- Inside a scale's head, a lever hangs by one end from a stirrup. This piece holds the stirrup to the head's top.
- Datum: the lever's knife edge. The top's outer face lies 57 mm straight above; the sheet is 2 mm thick.
- The stirrup's bridge is 9 mm wide and 2 mm thick, with its loaded face 24 mm above the datum. Its cheeks are 6.5 mm apart. The lever between them reaches 12 mm above the datum.
- The pull is up to 60 N, straight down, and the stirrup must be able to find its own line.
- The stirrup is slipped on sideways through the head's open back, after the head is painted.
- Afterwards it must not come off when the scale is carried.
- 2,000 a year, one per scale.

Bent wire does this in one piece: a straight shank welded into a hole in the head's top, and a curl below for the stirrup. I take 5 mm S235 wire, which leaves 0.75 mm each side between the cheeks.

The curl's inside radius is 6.5 mm, so the 9 mm bridge rests on both its edges and centres itself. A double bend brings the shank back over the middle of the curl, in line with the pull. At the curl's side the wire bends under 60 N x 9 mm / 12.3 mm³ = 44 MPa.

The tail is first left level, so that the stirrup slides on. It is then bent up through 90 degrees, which closes the way out: the bridge would have to rise 9.7 mm to clear the tail, and the lever meets the curl after 5.2 mm. Mild steel takes that last bend cold. The hook is powder coated together with the head.

The part in CadQuery (millimetres):

```python
"""Fulcrum hook, drawn upside down; the origin is the curl's centre, 28.7 mm above the lever's knife edge in the scale."""

from math import cos, radians, sin, sqrt
import cadquery as cq

LEVER_DROP = 24
BRIDGE_W = 9
WIRE_D, CURL_R, CURL_LEAN = 5, 9, 30
HEAD_Z = 1200
HEAD_LEVER_Z = 1143
CURL_SEAT = sqrt((CURL_R - WIRE_D / 2) ** 2 - (BRIDGE_W / 2) ** 2)  # stirrup's bridge to curl's centre
CURL_SLANT = CURL_R * (2 * cos(radians(CURL_LEAN)) - 1) / sin(radians(CURL_LEAN))
CURL_H = 2 * CURL_R * sin(radians(CURL_LEAN)) + CURL_SLANT * cos(radians(CURL_LEAN))
CURL_DROP = LEVER_DROP + CURL_SEAT
SHUT = (90, 5)


def on_bend(angle, x=0, z=0):
    """The point at an angle on a bend centred on (x, z)."""
    return x + CURL_R * cos(radians(angle)), z + CURL_R * sin(radians(angle))


def fulcrum_hook(slope, tail):
    heading = cos(radians(slope)), sin(radians(slope))
    curl_start = on_bend(90 + slope)
    start = curl_start[0] - tail * heading[0], curl_start[1] - tail * heading[1]

    path = (
        cq.Workplane("XZ")
        .moveTo(*start)
        .lineTo(*curl_start)
        .threePointArc(on_bend((90 + slope - CURL_LEAN) / 2), on_bend(-CURL_LEAN))
        .lineTo(*on_bend(180 - CURL_LEAN, CURL_R, -CURL_H))
        .threePointArc(on_bend(180 - CURL_LEAN / 2, CURL_R, -CURL_H), (0, -CURL_H))
        .lineTo(0, -(HEAD_Z - HEAD_LEVER_Z - CURL_DROP))
        .wire()
    )
    profile = cq.Plane(
        origin=(start[0], 0, start[1]), xDir=(0, 1, 0), normal=(heading[0], 0, heading[1])
    )
    return cq.Workplane(profile).circle(WIRE_D / 2).sweep(path)


result = fulcrum_hook(*SHUT)
```
